Design the sleeve that pushes a disposable tip off a pipette's nose. Datum: the handle's foot on the cone's axis, z up, x towards the pusher.
- The nose ends at z −85 and must stand 7 mm free at rest. The pusher moves 8 mm down.
- The cone inside it is 5.5 mm across at z −78, 7.2 at −14, and then widens to a hexagon 11 across flats from z −7 up.
- The closure in the handle's foot, its face at z 0, is the upper stop.
- The handle's flat side stands at x 10.8 from z 0 up; whatever reaches up to the pusher runs outside it.
- The pusher bears down at z 16, from x 11 outwards. Its tongue, 1.3 thick with its inner face at x 13, has an eye 7.3 wide from z 5.5 to 9.3. The joint must snap and come apart by hand.
- A tight tip takes 25 N.
- Wiped with ethanol; 50,000 a year.

The push comes in about 11.7 mm off the axis, so the sleeve must carry it round to a small ring at the tip. Polypropylene stands ethanol. At the latch it is the pusher's tongue that flexes, 1.2 mm outwards over the barb, for the prong has only 0.15 mm between it and the handle's side. It is moulded on one long tapered core.

A collar with a 1.5 mm wall clears the hexagon. A funnel leads to a tube 9.5 mm across, narrowing to 8.3, with a 1 mm wall. The mouth is 5.9 mm and leaves 0.2 mm round the nose. The off-centre push is steadied between funnel and mouth, 59 mm apart, with about 5 N sideways.

The collar has a blunt nose out to x 12.4, so that the prong stands directly on its wall and the force runs straight down. The prong is 10 mm wide at its root and 7 at the barb. The barb projects beyond the collar's outline, so the mould can draw along the axis without a slide.

The part in CadQuery (millimetres):

```python
"""Ejector sleeve."""

from math import acos, atan2, cos, degrees, hypot, radians, sin, tan
import cadquery as cq

DRAFT = 0.5
PUSHER_END = 16
PRONG_X, PRONG_T, PRONG_W, PRONG_ROOT_W, BARB, BARB_Z, BARB_L = 10.95, 1.8, 7, 10, 1.2, 5.5, 3.5
TONGUE_X = PRONG_X + PRONG_T + 0.25
LATCH_PLAY = 0.3
SLEEVE_R, SLEEVE_X, SLEEVE_WALL = 8.8, 12.4, 1.5
SLEEVE_NOSE_R, SLEEVE_NOSE_W = 3.5, 7        # the collar's nose is blunt, so that the prong goes on from its wall
FUNNEL, TUBE_D, TUBE_WALL, SLEEVE_END, MOUTH_D = (-12.3, -19.3), (9.5, 8.3), 1, -78, 5.9


def lean(length, angle=DRAFT):
    return length * tan(radians(angle))


def polar(radius, angle, centre=(0, 0)):
    return centre[0] + radius * cos(radians(angle)), centre[1] + radius * sin(radians(angle))


def profile(*points):
    """A polygon of (x, z) points, to revolve or to extrude across."""
    return cq.Workplane("XZ").polyline(points).close()


def mirrored(points):
    return [(x, -y) for x, y in reversed(points)]


def sleeve_body(wall, tube_wall):
    """Collar, funnel and tube, that far inside the sleeve's outer faces."""
    corner = SLEEVE_X - SLEEVE_NOSE_R, SLEEVE_NOSE_W / 2
    flank = degrees(atan2(corner[1], corner[0]) + acos((SLEEVE_R - SLEEVE_NOSE_R) / hypot(*corner)))
    big, small, neck = SLEEVE_R - wall, SLEEVE_NOSE_R - wall, TUBE_D[0] / 2 - tube_wall
    side = [polar(big, flank), *[polar(small, angle, corner) for angle in (flank, flank / 2, 0)]]
    other = mirrored(side)
    outline = (
        cq.Workplane("XY")
        .moveTo(*other[-1])
        .threePointArc((-big, 0), side[0])
        .lineTo(*side[1])
        .threePointArc(side[2], side[3])
        .lineTo(*other[0])
        .threePointArc(other[1], other[2])
        .close()
        .val()
    )
    drafted = outline.offset2D(-lean(-FUNNEL[0]), "intersection")[0].moved(cq.Location(cq.Vector(0, 0, FUNNEL[0])))
    collar = cq.Workplane(obj=cq.Solid.makeLoft([outline, drafted], True).clean())

    ring = (
        cq.Workplane("XY", origin=(0, 0, FUNNEL[1]))
        .transformed(rotate=(0, 0, 15))
        .circle(neck)
        .val()
    )
    funnel = cq.Solid.makeLoft([collar.faces("<Z").val().outerWire(), ring], True)
    tube = cq.Solid.makeCone(
        neck, TUBE_D[1] / 2 - tube_wall, FUNNEL[1] - SLEEVE_END,
        cq.Vector(0, 0, FUNNEL[1]), cq.Vector(0, 0, -1),
    )
    return collar.union(cq.Workplane(obj=funnel)).union(cq.Workplane(obj=tube))


def prong_face():
    """The prong's outer face from its root up to the barb: it leans out, so that the mould needs no slide."""
    return [(SLEEVE_X, 0), (PRONG_X + PRONG_T + 0.05, BARB_Z)]


outside, top = PRONG_X + PRONG_T, PUSHER_END - LATCH_PLAY
sleeve = sleeve_body(0, 0).edges("<Z").fillet(1).cut(sleeve_body(SLEEVE_WALL, TUBE_WALL))
lip = TUBE_D[1] / 2 - TUBE_WALL
sleeve = sleeve.union(
    profile((MOUTH_D / 2, SLEEVE_END), (lip, SLEEVE_END), (lip + 0.2, SLEEVE_END + 2), (MOUTH_D / 2, SLEEVE_END + 1.5))
    .revolve(360, (0, 0, 0), (0, 1, 0))
)

# prong with its barb: it widens to its root, and the chamfer keeps the pusher's force over the collar's wall
edge = [(PRONG_ROOT_W / 2, 0), (PRONG_W / 2, BARB_Z - 0.5), (PRONG_W / 2 - lean(top), top)]
prong = (
    cq.Workplane("YZ")
    .polyline(edge + [(-y, z) for y, z in reversed(edge)])
    .close()
    .extrude(2 * SLEEVE_X)
    .intersect(
        profile((PRONG_X, 0), *prong_face(), (TONGUE_X + BARB, BARB_Z), (TONGUE_X + BARB, BARB_Z + 0.5), (outside + 0.05, BARB_Z + BARB_L),
                (outside - 0.05, top - 2), (SLEEVE_X - 0.1, top), (PRONG_X + lean(top), top))
        .extrude(PRONG_W, both=True)
    )
)

result = sleeve.union(prong)
```
